Each damper has two one-way valves, at the piston and at the base, and both use this moving part: 100,000 a year.

Heights are from the flat valve seat.
- When shut, it must cover a ring-shaped gallery from 18.5 to 23.5 mm diameter, against up to 185 bar from above.
- A second gallery, from 11.5 to 16.5 mm, must stay open to oil from above at all times.
- An 11.5 mm hub in the middle guides it.
- A shoulder 15.5 mm across, 1.5 mm above the seat, ends its lift. It needs at least 0.8 mm of lift.
- A light coil spring, 16.8 mm inside and 20 mm outside, presses it down with a few newtons.
- The surrounding bore is 27 mm, and oil must pass round the outside.
- It opens and shuts with every stroke, in mineral oil.

Speed of response wants a light part, and 185 bar wants a strong one. Hardened spring steel strip, 0.5 mm thick, gives both. Over the 2.5 mm gallery it bends like a short beam: 0.75 × 18.5 × (2.5 / 0.5)² = 347 MPa, modest for this steel. It also leaves 1 mm of lift.

The outside is 25 mm, which gives a 0.75 mm sealing land and leaves 1 mm all round for oil. The window is 16.5 mm, so the inner gallery stays open and the inner land is 1 mm wide.

Three tabs, 2.5 mm wide, reach in to the hub with 0.15 mm of play a side. They guide the disc and meet the lift shoulder, and oil passes between them. Window and rim are stamped in one stroke, which keeps them concentric.

CAD program (CadQuery, mm):

```python
"""Check disc. A ring over the outer ports; its tabs guide it, and oil passes between them to the inner ports."""

import cadquery as cq

EDGE = 0.5
HUB_D = 11.5
DISC_D = 25
DISC_BORE = 16.5
DISC_T = 0.5
DISC_PLAY = 0.3
TABS = 3
TAB_W = 2.5

disc = cq.Workplane("XY").circle(DISC_D / 2).circle(DISC_BORE / 2).extrude(DISC_T)

tab = (
    cq.Workplane("XY")
    .box((DISC_D - DISC_BORE) / 2, TAB_W, DISC_T, centered=(False, True, False))
    .edges("|Z")
    .fillet(EDGE)
    .translate(((HUB_D + DISC_PLAY) / 2, 0, 0))
)
for i in range(TABS):
    disc = disc.union(tab.rotate((0, 0, 0), (0, 0, 1), i * 360 / TABS))

result = disc
```
